Two driven wheels push a 20 kg robotic mower over wet grass and up a 45 % slope. Give them a tread.

The wheel is glass-filled polypropylene. Its rim is 34 mm wide and 200 mm across at the inboard edge, narrowing by about 0.7 mm in diameter toward the outside. The axle must ride 111 mm above the ground. The motor can turn the wheel with 12 N m at its peak, in both directions, and the tread must not creep on the rim. It should bite without tearing the turf, run evenly and shed cut grass. It sees sun, water and the odd kerb. We need 8,000 a year.

A separate tyre could creep or come off, so I mould the tread straight onto the finished wheel in a thermoplastic elastomer that bonds to polypropylene. At 12 N m the rim sees 120 N. Spread over 21,000 mm², that is under 0.01 MPa on average. But the force comes in at the ground: if one lug takes it all, the bond under its foot, about 8 × 17 mm, sees 0.9 MPa in shear. A sound bond between these two materials holds a few MPa, so shear alone won't part it. But the push also tips the lug: 108 N at its tip, 11 mm above the bond, would pull at one edge of that foot with about 6.5 MPa if nothing spread it. The band and the neighbouring lugs do spread it, but I can't say how far. That leaves the bond open until the first moulded wheels have been driven against a kerb at 12 N m, both ways, without an edge lifting.

The band is 3 mm thick. From it stand lugs about 8 mm high, which bring the tips to 111 mm radius.

There are two rows of 22 lugs, one on each half of the width and offset by half a pitch. One row meets the ground between the lugs of the other, so the wheel rolls more evenly than on a single row. Each lug is about 8 mm long at its foot and tapers to 3.4 mm, with rounded tips that press into the turf and let grass fall out.

The mould parts in the middle, between the rows, and the lugs taper away from there so that both halves release.

The model, in build123d:

```python
"""Tread. z runs outboard along the axle; the rim's inboard edge is at z = 4."""

import math
from build123d import *

DRAFT = math.tan(math.radians(1))
AXLE_Z = 111
WHEEL_ANGLE = -1.5  # degrees that the wheel is turned on its axle in the assembly; the first lug then points straight down


def outline(points, grow=0.0):
    """A closed line through corners (u, v) or (u, v, radius), moved outward by grow."""
    corners = [Vector(p[0], p[1]) for p in points]
    hand = math.copysign(1, sum(a.cross(b).Z for a, b in zip(corners, corners[1:] + corners[:1])))
    ends = []
    for k, c in enumerate(corners):
        a, b = (c - corners[k - 1]).normalized(), (corners[(k + 1) % len(corners)] - c).normalized()
        turn = math.atan2(a.cross(b).Z, a.dot(b))
        c += Vector(a.Y + b.Y, -a.X - b.X) * (hand * grow / (1 + a.dot(b)))
        r = max(points[k][2] + grow * hand * math.copysign(1, turn), 0.2) if len(points[k]) > 2 and points[k][2] else 0
        reach = r * abs(math.tan(turn / 2))
        ends.append((c - a * reach, c + (b - a).normalized() * (r / math.cos(turn / 2) - r), c + b * reach) if r else (c,))
    edges = []
    for end, following in zip(ends, ends[1:] + ends[:1]):
        edges += [Edge.make_three_point_arc(*end)] if len(end) > 1 else []
        edges.append(Edge.make_line(end[-1], following[0]))
    return Wire(edges)


def drafted(points, z0, z1, grow0=0.0, grow1=None, plane=Plane.XY):
    """An outline raised from z0 to z1; unless told otherwise it narrows by one degree a side."""
    grow1 = grow0 - abs(z1 - z0) * DRAFT if grow1 is None else grow1
    if grow0 == grow1:
        return Solid.extrude(plane.offset(z0) * Face(outline(points, grow0)), plane.z_dir * (z1 - z0))
    return Solid.make_loft([plane.offset(z) * outline(points, grow) for z, grow in ((z0, grow0), (z1, grow1))], ruled=True)


def section(points):
    """Half of a round piece's section, (radius, z), ready to revolve about z."""
    return Plane.XZ * Face(outline(points))


RIM_R, TREAD_R, LUG_TIP_R, TREAD_Z, LUGS = 100, 103, AXLE_Z, (4, 38), 22

low, high = TREAD_Z
middle, taper = (low + high) / 2, 0.5 / (55 - low)
lug = ((TREAD_R - 1, -4), (LUG_TIP_R - 0.2, -1.7, 0.8), (LUG_TIP_R - 0.2, 1.7, 0.8), (TREAD_R - 1, 4))
with BuildPart() as tread:
    revolve(section(((RIM_R, low), (TREAD_R - 0.2, low), (TREAD_R, middle), (TREAD_R - 0.2, high), (RIM_R - (high - low) * taper, high))), Axis.Z)
    for end, start in ((low, 0), (high, 0.5)):  # two staggered rows
        one = drafted(lug, middle, end, 0.2, 0)
        add([Rot(Z=-90 - WHEEL_ANGLE + 360 * (k + start) / LUGS) * one for k in range(LUGS)])

result = tread.part
```
